- Protects the motor end of a quadcopter arm in crashes, and is the foot that the craft stands on. This hand fits two of the four arms.
- Datum: motor axis and the arm's underside; x outward along the arm.
- The arm's end is 6 mm thick, with corners rounded 1.6 mm at (-17, 4.2), (-11, 10.6), (-8, 11.5), (-3, 9.3), (3, 10.6), (8, 10.2), (21.8, -6.2), (15.5, -10), (8, -8.8), (3, -11), (-3, -9.6), (-8, -12), (-11, -10.8), (-17, -4.2).
- Four M3 motor screws come from below on an 8 mm radius, at 45° to x. Heads: 5.5 mm across, 3 mm high. Two opposite ones, at 0.6 N m, are enough for the motor and must never loosen.
- Ground: 7.5 mm below the arm.
- 2 N standing; hard, sliding landings.
- 800 a year.

Plastic creeps, so it must not lie in the motor's clamp. Two opposite screws pass through 6.2 mm openings and bear on the arm itself. The other two hold the guard on seats 1 mm thick and need only 0.15 N m.

The shape follows an irregular outline and has a pocket, at 800 a year, so I print it in PA12, pocket up.

The pocket is 0.2 mm larger than the arm all round, inside a wall of 1.4 mm. The rim stops 0.7 mm below the arm's top, so the motor side stays free. The floor is 4 mm thick and sinks the screw heads, except that one stands out by up to 0.8 mm where the sole rises.

A cone under the outer end reaches the ground at 7.5 mm. Toward the arm's root the sole rises from 4 mm to about 1.2 mm, so that the guard skids over grass and doesn't catch.

CAD program (CadQuery, mm):

```python
"""Arm guard B."""

import cadquery as cq

BOTTOM_T = 2.5
ARM_T = 6
Z_BOTTOM = 5
Z_ARM = Z_BOTTOM + BOTTOM_T
M3_CLEAR = 3.2
EDGE_R = 1.6
ARM_PAD = [(-17, -4.2), (-11, -10.6), (-8, -11.5), (-3, -9.3), (3, -10.6), (8, -10.2), (21.8, 6.2), (15.5, 10), (8, 8.8), (3, 11), (-3, 9.6), (-8, 12), (-11, 10.8), (-17, 4.2)]
MOTOR_BOLT_R = 8  # 4 x M3 on a 16 mm circle
FIT = 0.2
SOFT_EDGE = 0.8
GUARD_WALL, GUARD_FLOOR, GUARD_RIM, GUARD_MOUTH, GUARD_SEAT, GUARD_EDGE = 1.6, 4, 5.3, -16.3, 1, 1.1
MOTOR_SCREW_ANGLES, GUARD_SCREW_ANGLES = (45, 225), (135, 315)
GUARD_RAMP_FROM, GUARD_LIP = -5, 1.2
FOOT_AT, FOOT_D, FOOT_TIP_D, HEAD_ROOM = (11, 0.5), 9, 4.5, 6.2


def pad_outline(grow):
    """The arm's motor pad, grown all round and cut off where the shank leaves it."""
    points = [(GUARD_MOUTH - 6, ARM_PAD[0][1])] + ARM_PAD + [(GUARD_MOUTH - 6, ARM_PAD[-1][1])]
    wire = cq.Wire.makePolygon([cq.Vector(x, y, 0) for x, y in points], close=True)
    wire = wire.fillet2D(EDGE_R, wire.Vertices())
    return cq.Workplane("XY").add(wire).toPending().offset2D(grow)


def screw_holes(diameter, depth, angles, top=0):
    """Two cylinders on the motor's bolt circle, going down from the top."""
    return (
        cq.Workplane("XY", origin=(0, 0, top))
        .polarArray(MOTOR_BOLT_R, angles[0], 360, 2)
        .circle(diameter / 2)
        .extrude(-depth)
    )


def make_guard_a():
    """The other hand, a shoe round the motor pad of the rear left and front right arms; z = 0 is the arm's underside. Guard B is its mirror image, made below, for the rear right and front left arms."""
    guard = (
        pad_outline(GUARD_WALL)
        .extrude(GUARD_FLOOR + GUARD_RIM)
        .translate((0, 0, -GUARD_FLOOR))
        .edges("<Z")
        .chamfer(GUARD_EDGE)
        .edges(">Z")
        .fillet(SOFT_EDGE)
        .cut(pad_outline(FIT).extrude(ARM_T))
    )
    # The sole rises toward the shank, so that it skids.
    mouth = (
        cq.Workplane("XZ")
        .polyline([
            (GUARD_RAMP_FROM, -GUARD_FLOOR),
            (GUARD_MOUTH, -GUARD_LIP),
            (GUARD_MOUTH, GUARD_RIM + 1),
            (GUARD_MOUTH - 10, GUARD_RIM + 1),
            (GUARD_MOUTH - 10, -GUARD_FLOOR - 1),
            (GUARD_RAMP_FROM, -GUARD_FLOOR - 1),
        ])
        .close()
        .extrude(20, both=True)
    )
    foot = cq.Solid.makeCone(FOOT_TIP_D / 2, FOOT_D / 2, Z_ARM - GUARD_FLOOR, pnt=cq.Vector(*FOOT_AT, -Z_ARM))
    return (
        guard.cut(mouth)
        .union(cq.Workplane(obj=foot))
        .cut(screw_holes(HEAD_ROOM, Z_ARM, MOTOR_SCREW_ANGLES))
        .cut(screw_holes(M3_CLEAR + FIT, GUARD_SEAT, GUARD_SCREW_ANGLES))
        .cut(screw_holes(HEAD_ROOM, Z_ARM, GUARD_SCREW_ANGLES, top=-GUARD_SEAT))
    )


result = make_guard_a().mirror("XZ")
```
